A drone's spray boom has a hinged wing on each side. The wing's root is held between an upper plate and this lower one, 25.2 mm apart. Same part left and right if you can; 400 a year.

Datum: the wing's pivot, x outboard. An M6 bolt passes there, with an 18 mm washer above this part and 18 mm disc springs below that press with 750 N. M5 bolts through spacers join the plates at (-53, ±27). A further one, the wing's stop, sits at (-15.6, 16.4) on one side of the aircraft and at (-15.6, -16.4) on the other.

A hose elbow hangs from the wing 26 mm from the pivot, 12.7 mm across its corners, and swings past this part through 90° toward the stop's side. Someone may lean on the wing's tip with 20 N, 486 mm out. Chemical spray is constant.

Nothing here needs depth, so a flat plate does: 2.5 mm aluminium 5052-H32, laser-cut, tumbled and anodised against the spray.

Leaning on the tip gives 20 N × 486 mm = 9.7 N·m. Over the 25.2 mm between the plates that is 386 N at the pivot hole, or 386 / (6 × 2.5) = 26 MPa under the bolt.

The plate is symmetrical and has both stop holes, though only one is used, so one part serves left and right.

It is about 77 mm wide at the inner bolts and narrows toward the pivot, where it ends 15 mm beyond the bolt. That still supports the 18 mm washer and springs, and the slanted edge lets the elbow swing past with about 1 mm to spare when the wing is folded. A small window between the bolts saves a little weight. The pivot hole is 6.2 mm, the others 5.5 mm.

The part in CadQuery (millimetres):

```python
"""Boom under plate. The wing's pivot is at x = 335, y = 0; z = 0 is the underside."""

import math
import cadquery as cq

UNDER_PLATE_T = 2.5
BOOM_PIVOT = (335, 236)
BOOM_SWEEP = 1.5
WING_ROOT = 22
SPACER_D = 10
PIVOT_HOLE = 6.2
BOOM_SPACERS = [(282, -27), (282, 27)]
CLEAR = {3: 3.4, 4: 4.5, 5: 5.5, 6: 6.6}


def sin(angle):
    return math.sin(math.radians(angle))


def cos(angle):
    return math.cos(math.radians(angle))


def both_sides(corners):
    """Corners above the x axis, with their mirror image."""
    return corners + [(x, -y) for x, y in corners[::-1]]


def beside(root, heading, x, y):
    """A point seen from above: x along the heading from root, y to the left of it."""
    return root[0] + x * cos(heading) - y * sin(heading), root[1] + x * sin(heading) + y * cos(heading)


STOP_REACH = (WING_ROOT + SPACER_D) / 2
BOOM_STOP = beside((BOOM_PIVOT[0], 0), -BOOM_SWEEP, -STOP_REACH, STOP_REACH)  # the wing meets this spacer at both ends of its swing
BOOM_HOLES = BOOM_SPACERS + [BOOM_STOP, (BOOM_STOP[0], -BOOM_STOP[1])]
BOOM_TIP = [(274, 42), (322, 25), (BOOM_PIVOT[0] + 15, 9)]

window = (
    cq.Workplane("XY")
    .polyline(both_sides([(290, 16), (310, 4)]))
    .close()
    .extrude(UNDER_PLATE_T)
    .edges("|Z and <X")
    .fillet(3)
    .edges("|Z and >X")
    .fillet(2)
)

plate = (
    cq.Workplane("XY")
    .polyline(both_sides(BOOM_TIP))
    .close()
    .extrude(UNDER_PLATE_T)
    .edges("|Z and (not (<X or >X))")
    .fillet(12)
    .edges("|Z and <X")
    .fillet(8)
    .edges("|Z and >X")
    .fillet(10)
    .cut(window)
)

plate = (
    plate.faces(">Z")
    .workplane(origin=(0, 0, 0))
    .pushPoints(BOOM_HOLES)
    .hole(CLEAR[5])
    .pushPoints([(BOOM_PIVOT[0], 0)])
    .hole(PIVOT_HOLE)
)

result = plate
```
